Job: the lid through which owners empty a vacuum robot's dust tank. They should see how full it is before opening it, and lift it by hand, at 10 to 15 N.

Coordinates are from the floor under the robot's centre, y forward. The opening has its corners at (−26, −112), (94, −112), (94, −126), (40, −155) and (−26, −155), radius 5, with straight walls from z 68.5 down to z 64. Round it lies a recess 3 mm wider on every side, growing to 4 mm along the slanting one towards x 94, from z 68.5 to 70.5. The robot's deck slides over at z 72.5. Under the opening stands the filter's box, from x 36.6 to the right and from y −120.4 forward, with its top at z 63.

A silicone band seals it: 3.4 high, 0.8 thick, with a thin lip that reaches the opening's wall. It is stretched onto your part, and its inside lies 3 mm within the opening. Along the slanting side this grows to 4 mm towards x 94, and the band's thickness to 1.1. It must not roll off when the lid is pulled.

The lid is rinsed, and dropped now and then. 100,000 a year.

Seeing the dust calls for a clear part and the drops for a tough one, so it is moulded in clear polycarbonate.

The flange is 2 thick and 0.3 smaller than the recess all round. It drops in flush, 2 mm under the deck. Below it a neck stands 3 mm inside the opening, and there the silicone band sits. A bead 0.6 proud under the band keeps it from rolling off. The 0.8 band reaches past the bead, so only soft silicone touches the wall. The neck is hollow with a 1.6 wall, to avoid thick plastic that would sink and cloud. Along the slanting side all these offsets grow by up to a third: there the neck stands up to 4 mm inside the opening, and its wall is up to 2.2 thick.

Nothing may stand above the flange, so the grip goes down: a round dish 24.4 across and 7.2 deep with a 2 mm bar standing across it. Finger and thumb pinch the bar and pull straight up. The groove for the band lies across the pull of the mould, so four slides form it.

The model, in FreeCAD:

```python
"""Dust lid."""

import math
import FreeCAD as App
import Part
from FreeCAD import Vector

WALL = 2.2
DRAFT = 0.6
CORNER = 1
RIB_ROOT = 0.5
FILTER_Z = (23, 61)
TANK_TOP = 70.5

LEAN = math.tan(math.radians(DRAFT))
DOWN = Vector(0, 0, -1)


def polygon(*points, r, z, inset=0):
    """A clockwise convex outline at height z with corners of radius r, moved inwards by the inset."""
    corners = [Vector(x, y, z) for x, y in points]
    arcs = []
    for i, corner in enumerate(corners):
        before = corner - corners[i - 1]
        after = corners[(i + 1) % len(corners)] - corner
        n1 = Vector(-before.y, before.x, 0).normalize()
        n2 = Vector(-after.y, after.x, 0).normalize()
        centre = corner - (n1 + n2) * (r / (1 + n1.dot(n2)))
        middle = (n1 + n2).normalize()
        arcs.append([centre + n * (r - inset) for n in (n1, middle, n2)])
    edges = []
    for i, arc in enumerate(arcs):
        edges.append(Part.Arc(*arc).toShape())
        edges.append(Part.LineSegment(arc[2], arcs[(i + 1) % len(arcs)][0]).toShape())
    return Part.Wire(edges)


def prism(outline, height):
    return Part.Face(outline).extrude(Vector(0, 0, height))


def edges_at(shape, z):
    """The edges whose centre lies at this height."""
    return [e for e in shape.Edges if abs(e.CenterOfMass.z - z) < 0.01]


COLLAR_Z = FILTER_Z[1] + 3
DISH_AT = (20, -133.5)


def dust_opening(more, z, inset=0):
    return polygon((-26 - more, -112 + more), (94 + more, -112 + more), (94 + more, -126 - more), (40 + more / 3, -155 - more), (-26 - more, -155 - more), r=max(5 + more, 1.2), z=z, inset=inset)


LIP_ROOT = 3
BAND_W = 3.4
BAND_KEEP = 0.6
LID_SEAL_Z = TANK_TOP - 2 - RIB_ROOT - BAND_W / 2

underside = TANK_TOP - 2
groove_z = LID_SEAL_Z - BAND_W / 2

lid = prism(dust_opening(2.7, underside), 2)

# A neck with a groove for the seal
neck = prism(dust_opening(-LIP_ROOT, groove_z), underside - groove_z)
lid = lid.fuse(neck).removeSplitter()
lid = lid.makeFillet(RIB_ROOT, [e for e in edges_at(lid, underside) if e.distToShape(neck)[0] < 0.01])
lid = lid.fuse(prism(dust_opening(BAND_KEEP - LIP_ROOT, COLLAR_Z), groove_z - COLLAR_Z)).removeSplitter()

depth = underside - COLLAR_Z
pocket = Part.makeLoft([
    dust_opening(-LIP_ROOT - 1.6, COLLAR_Z),
    dust_opening(-LIP_ROOT - 1.6, underside, depth * LEAN),
], True, True)
pocket = pocket.makeFillet(CORNER, edges_at(pocket, underside))
lid = lid.cut(pocket)

# A finger dish with a bar across
dish = Part.makeCone(14, 14 - 7 * LEAN, 7, Vector(*DISH_AT, underside), DOWN)
dish = dish.makeFillet(WALL, edges_at(dish, TANK_TOP - 9))
lid = lid.fuse(dish).removeSplitter()
foot = [e for e in edges_at(lid, underside) if isinstance(e.Curve, Part.Circle) and abs(e.Curve.Radius - 14) < 0.01]
lid = lid.makeFillet(CORNER, foot)

x, y = DISH_AT
depth = 7.2
half = 1 + depth * LEAN
hollow = Part.makeCone(12.2, 12.2 - depth * LEAN, depth, Vector(x, y, TANK_TOP), DOWN)
bar = Part.Face(Part.makePolygon([
    Vector(x - 15, y - 1, TANK_TOP),
    Vector(x - 15, y + 1, TANK_TOP),
    Vector(x - 15, y + half, TANK_TOP - depth),
    Vector(x - 15, y - half, TANK_TOP - depth),
    Vector(x - 15, y - 1, TANK_TOP),
])).extrude(Vector(30, 0, 0))
for well in hollow.cut(bar).Solids:
    lid = lid.cut(well.makeFillet(CORNER, [e for e in well.Edges if e.CenterOfMass.z < TANK_TOP - 0.01]))

result = lid
Part.show(result)
```
